A large stamping die stands on upright bars that hold its base plate above the press bolster, so that scrap can fall between them. This bar closes the entry end.

- It carries the plate, 1,180 mm wide and 100 mm thick, at 245 mm above the bolster. The plate can be drilled to suit.
- Its outer face lies flush with the plate's end. There the plate has a centre mark, 8 mm wide and 2 mm deep, which must be readable right down to the bolster.
- Scrap falls through the plate from 60 mm behind that end, and must not land on the bar.
- Load: the cuts nearby have at most 440 mm of edge in 2 mm sheet. At 390 N/mm² that is 343 kN, and this bar may have to take it alone.
- Drawing oil runs over it.
- One is needed a year.

The bar has to hold a height, stay out of the scrap and carry 343 kN. It is mild steel S235, milled to 1,180 x 245 x 55 mm and painted.

The thickness comes from the scrap. At 55 mm the bar ends 5 mm before the first opening, so it needs no notches and stays solid over its whole width. Strength asks for little: 343 kN over 1,180 x 55 mm is 5.3 MPa, so a better steel would bring nothing.

Six M20 threads in the top face take screws from above, through the plate. They lie 110, 448 and 560 mm to each side of the centre. Each screw engages 30 mm, or 1.5 diameters.

The plate's centre mark runs on down the full height of the outer face, 8 mm wide and 2 mm deep. The bar's twelve outer edges are broken by 0.5 mm.

The model, in OpenSCAD:

```openscad
// End parallel.
// Its origin lies on the bolster, at the middle of its width and thickness.
// The outer face, flush with the plate's end, is at y = -THICK / 2.

$fn = 96;
eps = 0.01;

SCREW = 20;
SCREW_PITCH = 2.5;
TAP_DRILL = 17.5;
EDGE_BREAK = 0.5;  // on the bar's outer edges
SIDES = [1, -1];

WIDTH = 1180;
PARALLEL_H = 245;
THICK = 55;
SCREWS = [560, 448, 110];  // x, on both sides of the centre line
SCREW_LENGTH = 90;
SCREW_SEAT = 60;
CENTRE_MARK_W = 8;
CENTRE_MARK_DEPTH = 2;

// Threaded two pitches deeper than the screw goes, drilled three pitches deeper again.
module thread_room(engaged) {
    threaded = engaged + 2 * SCREW_PITCH;
    drilled = engaged + 5 * SCREW_PITCH;
    translate([0, 0, -threaded])
        cylinder(d = SCREW, h = threaded + eps);
    translate([0, 0, -drilled])
        cylinder(d = TAP_DRILL, h = drilled + eps);
}

// A centred block, with its square edges broken.
module deburred(size) {
    b = 2 * EDGE_BREAK;
    hull() {
        cube(size - [0, b, b], center = true);
        cube(size - [b, 0, b], center = true);
        cube(size - [b, b, 0], center = true);
        // the corners, where three broken edges meet
        cube(size - [b, b, b] / 2, center = true);
    }
}

// The mark of the plate's end face runs on down the parallel that is flush with it.
module centre_mark() {
    translate([-CENTRE_MARK_W / 2, -THICK / 2 - CENTRE_MARK_DEPTH, -eps])
        cube([CENTRE_MARK_W, 2 * CENTRE_MARK_DEPTH, PARALLEL_H + 2 * eps]);
}

difference() {
    translate([0, 0, PARALLEL_H / 2])
        deburred([WIDTH, THICK, PARALLEL_H]);
    centre_mark();
    for (side = SIDES, x = SCREWS)
        translate([side * x, 0, PARALLEL_H])
            thread_room(SCREW_LENGTH - SCREW_SEAT);
}
```
